- Joins two castors to one end of a tool trolley's base pan and forms the sill along that side.
- Datum: the castors' centre line, heights from the floor.
- The pan's floor is 1.2 mm thick with its top at 151.2 mm. Its front and back walls leave 447.6 mm between them, and the floor is flat over the middle 445.2 mm, between the bends. At the top both walls turn inward by 28.6 mm, over the channel's ends, with their undersides at 218.8 mm.
- Castor bolts are M8, at 80 mm across and 60 mm along, centred 180 mm either side of mid-length. They come from below and must be tightened without reaching inside.
- The trolley's outer side plane is 54 mm outboard; 1 mm post skins cover the sill there for 66 mm from the trolley's front and back, and it shows between them.
- A side panel stands on the sill at 218.8 mm high, 26 to 27 mm outboard.
- Load: up to 1,810 N on one castor, whose wheel trails its pin by 30 mm.
- Workshop floor, oil and damp.
- 6,000 a year.

The bolts need threads that stay in place, so the channel carries M8 weld nuts. Its eight holes are 10.5 mm to take the nuts' centring collars.

The wheel's trail turns 1,810 N into 54 Nm, which is 680 N on a bolt row 80 mm from the other. The row also carries half of the load, 905 N, so it takes up to 1,585 N. I use 2 mm DC01 and put an upright wall close to each row: the outer wall is 11 mm from the bolt centres and a 23 mm inner lip is 13 mm from them. The floor therefore has little width left to bend.

The outer wall rises to 218.8 mm and turns inward by 33 mm, which gives the side panel a flat sill to stand on. The section stays open towards the inside, so nuts and electrodes can get in.

At 6,000 a year a die pays: one stroke pierces and blanks the sheet, and a brake bends it. Powder coat follows after welding, with the threads plugged.

CAD program (CadQuery, mm):

```python
"""Castor channel. Slides into the base's end, where its outer wall is the side sill."""

import cadquery as cq

BODY_X, BODY_Y = 330, 226  # half width and half depth over the posts
BASE_Z = 150
SILL_Z = 220
SHEET, BASE_T, CHANNEL_T = 1, 1.2, 2
CHANNEL_W = 106
CHANNEL_LIP = 22
CHANNEL_TOP = 32
NUT_HOLE = 10.5  # takes the collar of an M8 weld nut, DIN 929
CASTOR_X = 276
CASTOR_Y = 180
BOLTS = (80, 60)
SIDES = (-1, 1)


def castor_bolts(x):
    return [(x + i * BOLTS[0] / 2, j * CASTOR_Y + k * BOLTS[1] / 2) for j in SIDES for i in SIDES for k in SIDES]


x, low, high = BODY_X - SHEET - CHANNEL_T / 2 - CASTOR_X, BASE_Z + BASE_T + CHANNEL_T / 2, SILL_Z - BASE_T - CHANNEL_T / 2
length = 2 * (BODY_Y - SHEET - 2 * BASE_T)
middle = cq.Workplane("XY", origin=(x - CHANNEL_W / 2, 0, (low + high) / 2))

# Rounded tube, opened at the corner between the lip and the top
outer = middle.box(CHANNEL_W + CHANNEL_T, length, high - low + CHANNEL_T).edges("|Y").fillet(2 * CHANNEL_T)
inner = middle.box(CHANNEL_W - CHANNEL_T, length, high - low - CHANNEL_T).edges("|Y").fillet(CHANNEL_T)
opening = cq.Workplane("XY", origin=(x - CHANNEL_W - CHANNEL_T, -length / 2, low + CHANNEL_LIP)).box(
    CHANNEL_W - CHANNEL_TOP + CHANNEL_T, length, high - low, centered=False
)
holes = cq.Workplane("XY").pushPoints(castor_bolts(0)).circle(NUT_HOLE / 2).extrude(low + CHANNEL_T)

result = outer.cut(inner).cut(opening).cut(holes)
```
